- Frame between a pool robot's tub and its top; carries the handle's pull down.
- Datum: plan centre, tub rim; x right, y ahead, heights up.
- Tub: 304 wide, y 143 to -172. Wells for 4.2 mm screws at (±142.5, 71), (±142.5, -23). Its ledge, at -51, has tie holes at (±64.5, 149.6).
- Close the front wall's gap against suction: 168 wide, 43 deep. Two tabs, a lead and a hose pass it: the tabs 14 wide at x ±20, top at -39; lead and hose on a tongue of the tub, x -46 to -30, that rises to -17.5.
- Passing through: 78 mm ducts at (±88, 74); a basket 270 wide, y -19 to -165; plugs at (±14, 76), whose opening is covered by a foam float glued on the plate.
- Tracks run under both sides, x ±157 to ±204: their top is at -3.5 by y 74, -32 at y -61 and -50 at y -142.
- Seats above: handle (±64.5, 164) at 63; roof (±46, 20) at 85; shell (±98, 169) at 57, (±175, 31) and (±161, -100) at 3; basket tray (±26, -192) at 3, and (±142.5, -23) at 3 by the rear well screws, which pass through; side plates (±168, -28), from below.
- Handle: 200 N up.
- Sun, pool water. 20,000 a year.

One moulding ties all these seats together. Its edge shows in the sun, so it is ASA. A 3 mm plate follows the top's outline, with openings for ducts, basket and leads.

The high seats stand on six hollow towers. Screws enter from below and bear under 3 mm tops, so no heads show.

Each handle tower takes 100 N. The tie hole lies 14.4 mm behind it, which makes 1.4 N m. Two ribs, 16 mm high and 1.7 mm thick at the tip, join the tower to a post that reaches down to the ledge. Ignoring the plate, they see about 10 MPa.

A thin wall hangs into the tub's front gap and closes it, notched for the tabs, the lead and the hose. The duct openings are 79 mm, a close fit that limits leakage. Bosses on the plate take the front well screws and the side plates' screws. A raised bead and a short skirt finish the edge along each rear flank.

CAD program (FreeCAD, mm):

```python
"""Deck. Black frame between tub and shell; its edge is the trim along the rear flanks. z = 0 is the floor, so the tub's rim lies at z = 155."""

import math
import FreeCAD as App
import Part
from FreeCAD import Vector

UP = (0, 0, 1)
SIDES = (1, -1)  # right, left
C = "corner"  # marks a corner in an outline; between corners it is a smooth curve
WALL = 3
DRAFT = 0.6
LEAN = math.tan(math.radians(DRAFT))
GATE_SINK = 0.8  # a face that has a gate stands so far back from its neighbour, which keeps the vestige clear
PILOT = {2.9: 2.3, 3.5: 2.8, 4.2: 3.3}  # cored holes for thread-forming screws
BOSS = {2.9: 6, 3.5: 7.2, 4.2: 8.6}
PUMP_X, PUMP_Y = 88, 74
TUB_Y = 143
TUB_TOP = 155
LEDGE_Z = 100
WELL_X = 142.5
WELL_YS = (71, -23)
CORE_TOP = 116
NOSE_WAY, NOSE_WAY_Z = (-46, -30), 140.2  # where the camera's lead and the depth hose pass into the nose
HOSE_D = 5
DUCT_R = 36.4
CABLE_WAY = (44, 68)
CABLE_WAY_Y = 78
DECK_TOP = TUB_TOP + WALL
GRIP_Z = 221
BAY_FLOOR, BASKET_Z = DECK_TOP + 2.5, 42
BAY_GATE = (45, -182)
BAY_SCREW, GRIP_X, TIE_Y, SILL_Z = (26, -192), 64.5, 149.6, CORE_TOP - 4.2
TRIM = [(184, -60.5, C), (180.5, -95), (175.5, -117.5), (168, -130.5), (154.5, -147), (130.5, -166.5), (103, -184.5), (81.5, -197), (70.5, -201.5, C)]
DECK = [(0, 184, C), (96, 182, C), (112, 170, C), (122, 160, C), (132, 142.8, C), (151.5, 142.8, C), (153.5, 117, C), (157, 100.5), (162, 88), (170, 76), (179.5, 65.5), (187.5, 52), (191.5, 35.5),
        (191, 16), (190, 2.5, C), (186.3, 2.5, C), (180.8, -60.5, C), *TRIM, (54, -207), (27, -210), (0, -211)]
BASKET_TOP, BASKET_FOOT = [(135, -19), (127, -125), (88, -165)], [(123, -24), (117, -101), (88, -128)]


def both(*points):
    """The points and their mirror images on the left."""
    return [(s * p[0], *p[1:]) for s in SIDES for p in points]


def upright(way, points):
    return [(p, way) for p in points]


SCREWS = {
    "Tie screw": (4.2, 16, 3.7, upright(UP, both((GRIP_X, TIE_Y, LEDGE_Z)))),
    "Shell screw": (3.5, 13, 3, upright(UP, both((175, 31, TUB_TOP), (161, -100, TUB_TOP), (98, 169, 209)))),
    "Insert screw": (3.5, 13, 3, upright(UP, both((168, -28, TUB_TOP - WALL)))),
    "Bay screw": (3.5, 13, 3, upright(UP, both((*BAY_SCREW, TUB_TOP)))),
    "Handle screw": (4.2, 19, 5.6, upright(UP, both((GRIP_X, 164, GRIP_Z - 5.6)))),
    "Tower screw": (3.5, 19, 9, upright(UP, both((46, 20, 237)))),
}


def block(x0, x1, y0, y1, z0, z1):
    return Part.makeBox(abs(x1 - x0), abs(y1 - y0), abs(z1 - z0), Vector(min(x0, x1), min(y0, y1), min(z0, z1)))


def rod(a, b, d):
    way = b - a
    return Part.makeCylinder(d / 2, way.Length, a, way)


def post(root, tip, d):
    """A drafted post, d across at its tip."""
    root = Vector(*root)
    way = Vector(*tip) - root
    return Part.makeCone(d / 2 + way.Length * LEAN, d / 2, way.Length, root, way)


def bore(mouth, end, d):
    """A cored hole, d across at its mouth."""
    return post(mouth, end, d - 2 * (Vector(*end) - Vector(*mouth)).Length * LEAN)


def rib(a, b, root, tip, t):
    """A drafted rib along z between two points of the plan, t thick at its tip."""
    a, b = Vector(*a), Vector(*b)
    length, more = (b - a).Length, 2 * abs(tip - root) * LEAN
    mid = (a + b) * 0.5
    along = (b - a).normalize()
    across = Vector(-along.y, along.x, 0)
    sections = []
    for z, g in ((root, more), (tip, 0)):
        centre = Vector(mid.x, mid.y, z)
        u, v = along * ((length + g) / 2), across * ((t + g) / 2)
        sections.append(Part.makePolygon([centre - u - v, centre + u - v, centre + u + v, centre - u + v, centre - u - v]))
    return Part.makeLoft(sections, True, True)


def seats(name):
    """(head, way) of the screws of that name."""
    return [(Vector(*at), Vector(*way)) for at, way in SCREWS[name][3]]


def clearances(name):
    d, _, grip, _ = SCREWS[name]
    return [rod(at - way, at + way * (grip + 0.9), d + 0.5) for at, way in seats(name)]


def pilots(name, depth=None):
    d, length, grip, _ = SCREWS[name]
    return [bore(at + way * (grip - 0.01), at + way * (grip + depth if depth else length + 0.7), PILOT[d]) for at, way in seats(name)]


def bosses(name, height):
    d, _, grip, _ = SCREWS[name]
    return [post(at + way * (grip + height), at + way * grip, BOSS[d]) for at, way in seats(name)]


def whole(half):
    return half + [(-p[0], *p[1:]) for p in half[::-1] if p[0] > 0]


def grown(points, by):
    """A clockwise outline moved outward."""
    out = []
    for a, p, b in zip(points[-1:] + points, points, points[1:] + points[:1]):
        n, m = (Vector(u[1] - v[1], v[0] - u[0], 0).normalize() for u, v in ((a, p), (p, b)))
        step = (n + m) * (by / (1 + n.dot(m)))
        out.append((p[0] + step.x, p[1] + step.y))
    return out


def wire(outline, points):
    """A closed wire through points in space, with the corners and the spacing of the outline."""
    count = len(outline)
    steps = [math.dist(outline[k][:2], outline[(k + 1) % count][:2]) for k in range(count)]
    corners = [k for k, p in enumerate(outline) if p[-1] == C]
    edges = []
    for a, b in zip(corners, corners[1:] + [corners[0] + count]):
        run = [Vector(*points[k % count]) for k in range(a, b + 1)]
        if len(run) == 2:
            edges.append(Part.LineSegment(*run).toShape())
        else:
            parameters = [0.0]
            for k in range(a, b):
                parameters.append(parameters[-1] + steps[k % count])
            curve = Part.BSplineCurve()
            curve.interpolate(Points=run, Parameters=parameters)
            edges.append(curve.toShape())
    return Part.Wire(edges)


def contour(half, z, grow=0):
    outline = whole(half)
    return wire(outline, [(x, y, z) for x, y in grown(outline, grow)])


def prism(half, z0, z1, grow=0, draft=0):
    """An outline raised from z0 to z1; draft 1 widens it upward, -1 narrows it."""
    if not draft:
        return Part.Face(contour(half, z0, grow)).extrude(Vector(0, 0, z1 - z0))
    return Part.makeLoft([contour(half, z0, grow), contour(half, z1, grow + draft * (z1 - z0) * LEAN)], True, True)


def rounded(solid, r):
    """An upright prism with its upright edges rounded."""
    return solid.makeFillet(r, [e for e in solid.Edges if e.BoundBox.ZLength > 1])


def basket_outline(z, grow=0):
    """The basket's outside at that height, before its corners are rounded."""
    t = (z - BASKET_Z) / (BAY_FLOOR - BASKET_Z)
    half = [(a[0] + (b[0] - a[0]) * t, a[1] + (b[1] - a[1]) * t) for a, b in zip(BASKET_FOOT, BASKET_TOP)]
    points = [Vector(x, y, z) for x, y in grown(half + [(-x, y) for x, y in half[::-1]], grow)[::-1]]
    return Part.Face(Part.makePolygon(points + points[:1]))


def towers():
    """(x, y, height of the screw's seat) of the deck's hollow towers."""
    return [(at.x, at.y, at.z) for name in ("Handle screw", "Tower screw", "Shell screw") for at, _ in seats(name) if at.z > DECK_TOP]


deck = prism(DECK, TUB_TOP, DECK_TOP)
edge = [(0, -20, C), (186, -20, C), *TRIM, (0, -215, C)]
bead = prism(edge, DECK_TOP - 1, DECK_TOP + 2.8, -0.2).cut(prism(edge, DECK_TOP - 2, DECK_TOP + 4, -2.4))
deck = deck.fuse([bead.common(block(s * 88, s * 190, -61, -200, 150, 170)) for s in SIDES])

# the skirts follow the tracks
side = [(-61, TUB_TOP + 1), (-142, TUB_TOP + 1), (-139, 122), (-128, 117), (-66, 134), (-61, TUB_TOP + 1)]
side = Part.Face(Part.makePolygon([Vector(-200, y, z) for y, z in side])).extrude(Vector(400, 0, 0))
skirt = prism(edge, 110, TUB_TOP + 1, -0.7, 1).cut(prism(edge, 109, TUB_TOP + 2, -2.6, -1))
deck = deck.fuse(skirt.common(side))

deck = deck.fuse([post((x, y, DECK_TOP - 1), (x, y, z + WALL), 13.4) for x, y, z in towers()])
deck = deck.fuse([post((x, WELL_YS[0], DECK_TOP - 1), (x, WELL_YS[0], DECK_TOP + 14), BOSS[4.2]) for x in (WELL_X, -WELL_X)])
deck = deck.fuse([post((at.x, at.y, DECK_TOP - 1), (at.x, at.y, DECK_TOP + 9), BOSS[3.5]) for at, _ in seats("Insert screw")])

# the bulkhead that closes the tub for the pumps' suction, and the posts and ribs that take the handle's pull down to the chassis
notches = [block(s * 12.6, s * 27.4, 130, 150, 100, CORE_TOP + 0.3) for s in SIDES]
notches += [rib((NOSE_WAY[0] - 0.3, TUB_Y), (NOSE_WAY[1] + 0.3, TUB_Y), SILL_Z, NOSE_WAY_Z + HOSE_D / 2 + 0.2, 10)]
deck = deck.fuse(rib((-83.2, TUB_Y - 1.3), (83.2, TUB_Y - 1.3), TUB_TOP + 1, SILL_Z + 0.2, 1.7).cut(notches))
deck = deck.fuse(bosses("Tie screw", TUB_TOP - LEDGE_Z - 2.7) + [rib((x, 140), (x, 161), DECK_TOP - 1, DECK_TOP + 16, 1.7) for x, in both((GRIP_X - 4.8,), (GRIP_X + 4.8,))])
deck = deck.removeSplitter()

deck = deck.cut([post((x, y, TUB_TOP - 1), (x, y, z), 9) for x, y, z in towers()])
deck = deck.cut(pilots("Tie screw"))
deck = deck.cut([post((at.x, at.y, DECK_TOP + 1), at + way * 19, 4.4) for at, way in seats("Tie screw")])
deck = deck.cut(rounded(basket_outline(TUB_TOP - 1, 2.5).extrude(Vector(0, 0, 5)), 24 + 2.5))
deck = deck.cut([Part.makeCylinder(DUCT_R + WALL + 0.1, 5, Vector(x, y, TUB_TOP - 1)) for x, y in both((PUMP_X, PUMP_Y))])
# for the cables; the deck's float covers it
cable_way = block(-CABLE_WAY[0] / 2, CABLE_WAY[0] / 2, CABLE_WAY_Y - CABLE_WAY[1] / 2, CABLE_WAY_Y + CABLE_WAY[1] / 2, TUB_TOP - 1, TUB_TOP + 4)
deck = deck.cut(rounded(cable_way, 6))
deck = deck.cut([bore((x, y, TUB_TOP - 1), (x, y, DECK_TOP + 12), PILOT[4.2] if y > 0 else 4.8) for x, y in both(*[(WELL_X, y) for y in WELL_YS])])
deck = deck.cut(pilots("Insert screw", 13))
deck = deck.cut(bore((*BAY_GATE, DECK_TOP + 1), (*BAY_GATE, DECK_TOP - GATE_SINK), 7))  # clears the gate under the basket tray
deck = deck.cut([hole for name in ("Shell screw", "Bay screw", "Handle screw", "Tower screw") for hole in clearances(name)])

result = deck
Part.show(result)
```
